A screw feeder's control box stands up behind its trolley, and this part joins it to the frame. Datum: centre of the box's back, x to the right seen from behind, y up.

- Frame: a 45 mm rail with its slot at y = -82.5, taking M6 slot nuts. The box's lower edge lies over that slot.
- Box: 200 wide, 170 high, 75 deep, 1.5 mm back. Its M4 x 6 screws come from inside at x = -30 and 62, y = ±60.
- Two M3 screw heads, 5.7 wide, stand out of the box's back at x = -68, y = -60.5 and -5.5.
- On the side away from the box: two sensor amplifiers, each 66 x 32 x 10, stacked 20 high. Two M3 x 25 screws go through both at x = -82, y = 13 and 49.
- Load: somebody leaning with 150 N on the box's outer edge.
- Dry hall; 200 a year.

The box lies over the rail's slot, so whatever holds this part to the rail must lie flush under the box. A flat plate does it: 200 x 175 x 6, laser-cut from 5052 aluminium, with three M6 countersinks in a row along the slot. It ends level with the rail's underside.

The 6 mm comes from the screws. An M6 countersunk head takes 3.7 of it. The amplifiers' screws reach 5 into the plate and the box's screws 4.5, so plain tapped holes hold both, and no tip meets the part on the other side. Two Ø8 holes clear the screw heads on the box's back.

Strength is no issue. 150 N at 75 mm is 11 N m, and across the rail's top edge, where three holes leave 184 x 6, that gives 11,250 / 1,104 = 10 MPa. The corners are rounded to 5, and tumbling takes off the burr.

CAD program (CadQuery, mm):

```python
"""Box tray."""

import cadquery as cq

SIDES = (-1, 1)

CLEAR = {3: 3.4, 4: 4.5, 5: 5.5, 6: 6.6, 8: 9, 10: 11, 12: 13.5}
SUNK_HEAD = 2.24  # ISO 10642: head over thread diameter
DECK_T = 10
RAIL = 45
PAD_T = 5
UPPER_TOP = -DECK_T - PAD_T
RING_Z = UPPER_TOP - RAIL / 2
BOX_L = 200
BOX_Z = 45
BOX_TRAY_T, BOX_TRAY_Y = 6, (UPPER_TOP - RAIL - BOX_Z, 70)
BOX_TRAY_SCREWS = [(k * 70, RING_Z - BOX_Z) for k in (-1, 0, 1)]
BOX_SCREWS = [(x, s * 60) for x in (-30, 62) for s in SIDES]
# the amplifiers of the two part sensors lie one on the other on the tray's front, fibres up and keys to the right
AMPLIFIER_SCREWS = [(-82, 31 + s * 18) for s in SIDES]
SUPPLY_AT = -68, -33
SUPPLY_HOLES = 55
SUPPLY_SCREWS = [(SUPPLY_AT[0], SUPPLY_AT[1] + s * SUPPLY_HOLES / 2) for s in SIDES]

result = (
    cq.Workplane("XY", origin=(0, BOX_TRAY_Y[0], -BOX_TRAY_T))
    .box(BOX_L, BOX_TRAY_Y[1] - BOX_TRAY_Y[0], BOX_TRAY_T, centered=(True, False, False))
    .edges("|Z")
    .fillet(5)
    .faces(">Z")
    .workplane(origin=(0, 0, 0))
    .tag("top")
    .pushPoints(BOX_TRAY_SCREWS)
    .cskHole(CLEAR[6], SUNK_HEAD * 6, 90)
    .workplaneFromTagged("top")
    .pushPoints(BOX_SCREWS)
    .hole(4)  # M4
    .workplaneFromTagged("top")
    .pushPoints(SUPPLY_SCREWS)
    .hole(8)
    .workplaneFromTagged("top")
    .pushPoints(AMPLIFIER_SCREWS)
    .hole(3)  # M3
)
```
